In a laser welder's cabinet this plate joins the two upper side rails, carries the guide of a lifting column and holds the lift drive hanging below; 200 are needed a year. From the column's axis, the rails' inner faces lie 60 mm to one side and 370 mm to the other, and at the front the frame's corners are cut at 45 degrees, their inner faces leaving those of the side rails 78 mm in front of the axis. The guide has a 112 mm foot with six M6 threads on a 98 mm circle and an 85 mm bush that projects 4 mm below it, while the drive hangs on four M8 screws, 170 mm along the rails by 220 mm across, centred 85 mm toward the farther rail, and can pull down with 2 kN if the column jams.

A flat steel plate welded between the rails carries both units, so guide and drive share one reference. It is 210 mm along the rails, 430 mm across and 12 mm thick, with its front corners cut 26.6 mm at 45 degrees to lie flush against the frame's.

The 2 kN pull splits over two rows of screws. The moment peaks at the row farther from the column: 118 N m. There a 110 x 200 mm window and two 9 mm holes leave 82 mm of width. With 82 x 12² / 6 = 1,970 mm³, the stress is 60 MPa, well inside S235. The window takes out 2 kg.

The 85.5 mm bore clears the projecting bush. Six 7 mm holes take the guide's screws. The outline is laser cut and the screw holes are drilled in a jig.

The model, in build123d:

```python
"""Column plate."""

import math
from build123d import *

def grid(dx, dy, x=0, y=0):
    """The corners of a dx by dy rectangle about (x, y)."""
    return [(x + i * dx / 2, y + j * dy / 2) for i in (-1, 1) for j in (-1, 1)]


def circle(d, count, start=0, x=0, y=0):
    """A bolt circle about (x, y)."""
    angles = [math.radians(start + 360 * k / count) for k in range(count)]
    return [(x + d / 2 * math.cos(a), y + d / 2 * math.sin(a)) for a in angles]


def spread(centres, points):
    """A hole pattern repeated about each centre."""
    return [(cx + x, cy + y) for cx, cy in centres for x, y in points]


CLEAR = {2.5: 2.9, 3: 3.4, 4: 4.5, 5: 5.5, 6: 6.6, 8: 9, 10: 11, 12: 13.5}  # ISO 273 medium
PLATE = 12
TUBE = 40
CAB_L = 755
CAB_W = 510
CAB_CORNER = 95
PILLARS = grid(170, 220)
COLUMN_X = 190
COLUMN_Y = 100
COLUMN_OFFSET = 85
GUIDE_HOLES = circle(98, 6)
BUSH_D = 85
BELOW = (Align.CENTER, Align.CENTER, Align.MAX)
CUT = Mode.SUBTRACT


def over(points, z=0, frame=Location()):
    """Places at the points, looking along the frame's z."""
    return [frame * Pos(x, y, z) for x, y in points]


def bore(places, d, depth):
    with Locations(*places):
        Cylinder(d / 2, depth, align=BELOW, mode=CUT)


def window(places, width, height, depth, radius=2):
    for place in places:
        with BuildSketch(Plane(place)) as opening:
            RectangleRounded(width, height, radius)
        extrude(opening.sketch, -depth, mode=CUT)


def outline(corners, radius, plane=Plane.XY):
    """A polygon with rounded corners; a third number is a corner's own radius."""
    with BuildSketch(plane) as shape:
        Polygon(*[corner[:2] for corner in corners], align=None)
        for corner in corners:
            if size := (corner[2] if len(corner) == 3 else radius):
                fillet(shape.vertices().sort_by_distance(corner[:2])[0], size)
    return shape.sketch


def cabinet_plan(inset, front=None, rear=None):
    """The cabinet's outline, moved in by inset, between two values of x."""
    corner = CAB_CORNER + inset * math.sqrt(2)
    front, rear = front or inset, rear or CAB_L - inset
    half = [(front, corner - front), (corner - inset, inset), (rear, inset)]
    return half + [(x, CAB_W - y) for x, y in half[::-1]]


with BuildPart() as plate:
    extrude(outline([(x - COLUMN_X, y - COLUMN_Y) for x, y in cabinet_plan(TUBE, COLUMN_X - 105, COLUMN_X + 105)], 1), PLATE)
    bore([(0, 0, PLATE)], BUSH_D + 0.5, PLATE)
    bore(over(GUIDE_HOLES, PLATE), 7, PLATE)
    bore(over(spread([(0, COLUMN_OFFSET)], PILLARS), PLATE), CLEAR[8], PLATE)
    window([Pos(0, 230, PLATE)], 110, 200, PLATE, 20)

result = plate.part
```
